This link joins a robot's elbow to its wrist, with a wire harness inside that needs 70 mm of bore to pass the ends; its two plug pairs are centred 39 mm to either side of the axis, 52.5 from the wrist's shoulder. From the elbow's shoulder face at 0, it fits over a spigot 99 mm in diameter and 15 long, with twenty M4 threads entering at 8.5 and a 4 mm dowel at 3.5; the wrist's shoulder faces it at 608, with a spigot 85 by 12, twelve M3 threads 7.3 from that shoulder and a 3 mm dowel 2.75 from it. The two dowels lie in one line along the link, and an O-ring in each spigot's tip, 90 x 2 and 76 x 2, seals on the socket's floor. All threads lean 30° from radial toward their shoulder, the first half a pitch from the dowel; trim rings of 115 and 96 bore, 9 and 7.5 wide, go on the ends, followed by rubber bands 15.5 and 13 wide that swell inward to 108 and 90. Bending reaches 459 Nm at the elbow and 107 at the wrist, the outside must stay under 130 mm, and we make 600 a year.

Two different spigots 608 mm apart, and a harness between them, call for a hollow tapered tube. I sand cast it in A356 with a core: a straight extrusion would need two separate collars fixed on. Only the ends are machined.

Each end is a collar that bears on its shoulder, bored 99 and 85. Its nose, 115 or 96 mm, carries the trim ring. Behind it a 30° cone drops to a waist of 108 or 90 for the band. Small flats on the cone face the leaning screws, so their heads sit square, and clearance holes of 4.5 and 3.4 mm let the collar draw home. An open notch takes each dowel without stopping that draw.

Between the collars the tube narrows to 98 mm with a 4.5 mm wall, which leaves 89 mm inside. Round the plug pairs it is 90, so their centres lie 6 mm from the wall; the narrowest way, behind the wrist's socket, is 73, which passes the harness. Some 70 mm short of the wrist's shoulder the wall thins to about 3.9. The thinnest elbow section, 108 over 99, sees 459,000 / 36,300 = 13 MPa, so the wall is there for stiffness and casting.

The model, in FreeCAD:

```python
"""Forearm. z runs from the elbow's axis toward the wrist: the elbow's shoulder face, the brief's 0, lies at z = 93, and the wrist's at 701.
Both dowel notches point to +x."""

import math
import FreeCAD as App
import Part
from FreeCAD import Vector

FOREARM = 761.5  # axis 3 to axis 4
SLIP = 0.03  # off the diameter of a fit H7/g6, which is finished to gauge: the couplings' spigots
LEAD = 0.5  # lead-in chamfer
GAP = 0.5  # between a housing and what turns in front of it
CLEAR = {2.5: 2.9, 3: 3.4, 4: 4.5, 5: 5.5, 6: 6.6}
BUTTON_HEAD = 1.9  # ISO 7380, in diameters
LEAN = 30  # of a coupling's screws, from radial toward the shoulder
FACET, HEAD_PLAY = 0.15, 0.4  # the flat under each of their heads: its depth in the collar's cone, and its room round the head
TIP_GAP = 0.15  # between a spigot's tip and the socket's floor, so that the shoulder bears; the O-ring there is squeezed by a quarter


class Coupling:
    """A spigot in a collar, held by a ring of leaning screws under a band. Their heads bear on flats and their shanks have 0.2 of room or more,
    so half of each screw's pull draws the collar onto the shoulder, wherever the holes fall: 2050 N at the elbow's end and 1150 N at the wrist's
    (at 2.8 and 1.2 N m), against 860 and 400 N in the hardest stop. Friction carries twice the hardest torque.
    The threads start on the flank of a groove round the spigot, which is square to them, so that no drill walks.
    They are blind, and the O-ring lies in the spigot's tip, behind every hole. A dowel in an open notch clocks the collar and leaves it free to draw.
    z = 0 is the seam between bright ring and band, the shoulder lies at -ring, and the spigot points to +z."""

    def __init__(c, d, ring, band_t, spigot, length, bore, waist, m, count, dowel):
        c.d, c.ring, c.spigot, c.bore, c.waist = d, ring, spigot, bore, waist
        c.m, c.count, c.dowel = m, count, dowel
        sin, cos = math.sin(math.radians(LEAN)), math.cos(math.radians(LEAN))
        c.collar = c.d - 2 * band_t
        c.socket = length + TIP_GAP
        c.cone = (c.collar - c.waist) / 2 * cos / sin
        head_r = BUTTON_HEAD * c.m / 2
        c.seat = Vector(c.collar / 2 - head_r * sin, 0, head_r * cos - FACET / sin)
        c.screw_axis = Vector(cos, 0, sin)
        c.flat_r = c.seat.x - (head_r + HEAD_PLAY) * sin  # the deep edge of a flat
        c.flat_z = c.seat.z + (head_r + HEAD_PLAY) * cos
        c.grip = (c.seat.x - c.spigot / 2) / cos
        c.angles = [(k + 0.5) * 360 / c.count for k in range(c.count)]
        c.notch = (c.ring + c.dowel[0]) / 2 + GAP
        c.throat = c.spigot - 12  # a link's bore behind the socket's floor


FOREARM_PORT = Coupling(d=120, ring=9, band_t=2.5, spigot=99, length=6, bore=79, waist=108, m=4, count=20, dowel=(4, 10))
SMALL_PORT = Coupling(d=101, ring=7.5, band_t=2.5, spigot=85, length=4.5, bore=70, waist=90, m=3, count=12, dowel=(3, 8))
SMALL_PORT_X = 68


class Link:
    """A flared tube along z, measured from its first axis. rows: (diameter, z) between the two bands."""

    def __init__(self, root, tip, start, end, bands, wall, rows):
        self.root, self.tip = root, tip
        self.start, self.end = start, end
        self.bands, self.wall, self.rows = bands, wall, rows


ELBOW_X = 102
FORE = Link(FOREARM_PORT, SMALL_PORT, ELBOW_X, FOREARM - SMALL_PORT_X, (15.5, 13), 4.5,
            ((118, 129), (113, 142), (108, 165), (103, 205), (100, 275), (98, 380), (98, 500), (99, 610)))


def corners(profile):
    """Points round a turned section that is given as (diameter, z) or (diameter, z, chamfer)."""
    points, out = [Vector(p[0] / 2, 0, p[1]) for p in profile], []
    for n, (point, given) in enumerate(zip(points, profile)):
        beside = (points[n - 1], points[(n + 1) % len(points)])
        out += [point + (other - point).normalize() * given[2] for other in beside] if len(given) > 2 else [point]
    return out


def turned(profile):
    points = corners(profile)
    face = Part.Face(Part.makePolygon(points + [points[0]]))
    return face.revolve(Vector(0, 0, 0), Vector(0, 0, 1), 360)


def flared(rows, start, end):
    """Solid of revolution under a spline through (radius, z), with straight ends."""
    points = [Vector(r, 0, z) for r, z in rows]
    first, last = points[0], points[-1]
    curve = Part.BSplineCurve()
    curve.interpolate(points)
    ends = Part.makePolygon([last, Vector(last.x, 0, end), Vector(0, 0, end),
                             Vector(0, 0, start), Vector(first.x, 0, start), first])
    face = Part.Face(Part.Wire([curve.toShape()] + ends.Edges))
    return face.revolve(Vector(0, 0, 0), Vector(0, 0, 1), 360)


def collar_outline(c):
    """From the socket's floor over the collar's end and down its cone."""
    return [(c.spigot, c.socket), (c.spigot, -c.ring, LEAD), (c.collar, -c.ring, 0.3), (c.collar, 0), (c.waist, c.cone)]


def collar_holes(c):
    """Clearance holes for the coupling screws."""
    depth = c.grip + c.m / 2
    hole = Part.makeCylinder(CLEAR[c.m] / 2, depth + 0.2, c.seat - c.screw_axis * depth, c.screw_axis)
    return [hole.rotated(Vector(0, 0, 0), Vector(0, 0, 1), a) for a in c.angles]


def polygon(flat_r, count, z):
    """Regular polygon of the given radius to its flats, with a corner on +x."""
    r = flat_r / math.cos(math.pi / count)
    points = [Vector(r * math.cos(2 * math.pi * k / count), r * math.sin(2 * math.pi * k / count), z) for k in range(count)]
    return Part.makePolygon(points + [points[0]])


def collar_cuts(c):
    """The flats for the screw heads, and the dowel's notch."""
    height = c.flat_z + GAP
    core = Part.makeLoft([polygon(c.flat_r + height * math.tan(math.radians(LEAN)), c.count, -GAP),
                          polygon(c.flat_r, c.count, c.flat_z)], True, True)
    flats = Part.makeCylinder(c.d / 2, height, Vector(0, 0, -GAP)).cut(core)
    length, width = c.d - c.bore, c.dowel[0] + SLIP
    notch = Part.makeBox(length, width, c.notch, Vector(c.collar / 2 - length / 2, -width / 2, -c.ring))
    return [flats, notch]


def link_ends(link):
    """Each end's coupling, its place, and the width of its band."""
    return [(link.root, App.Placement(Vector(0, 0, link.start), App.Rotation()), link.bands[0]),
            (link.tip, App.Placement(Vector(0, 0, link.end), App.Rotation(Vector(1, 0, 0), 180)), link.bands[1])]


def link_skin(link):
    z0, z1 = link.start + link.bands[0], link.end - link.bands[1]
    rows = [(link.root.d / 2, z0)] + [(d / 2, z) for d, z in link.rows] + [(link.tip.d / 2, z1)]
    return flared(rows, link.start - link.root.ring, link.end + link.tip.ring)


def link_room(link, past=1):
    """The hollow as cast; the wall thickens into the collars"""
    z0, z1 = link.start + link.bands[0], link.end - link.bands[1]
    rows = [(d / 2 - link.wall, z) for d, z in link.rows if z > z0 + 40] + [(link.tip.d / 2 - link.wall - 0.5, z1 - 35)]
    rows = [(link.root.throat / 2, z0)] + rows + [(link.tip.throat / 2, z1)]
    return flared(rows, link.start - link.root.ring - past, link.end + link.tip.ring + past)


link = FORE

tube = link_skin(link).cut(link_room(link))
for c, at, width in link_ends(link):
    waste = [(0, c.socket), *collar_outline(c), (c.waist, width), (c.d + 2, width), (c.d + 2, -c.ring - 1), (0, -c.ring - 1)]
    for tool in [turned(waste)] + collar_cuts(c) + collar_holes(c):
        tube = tube.cut(tool.transformed(at.toMatrix()))

result = tube.removeSplitter()
Part.show(result)
```
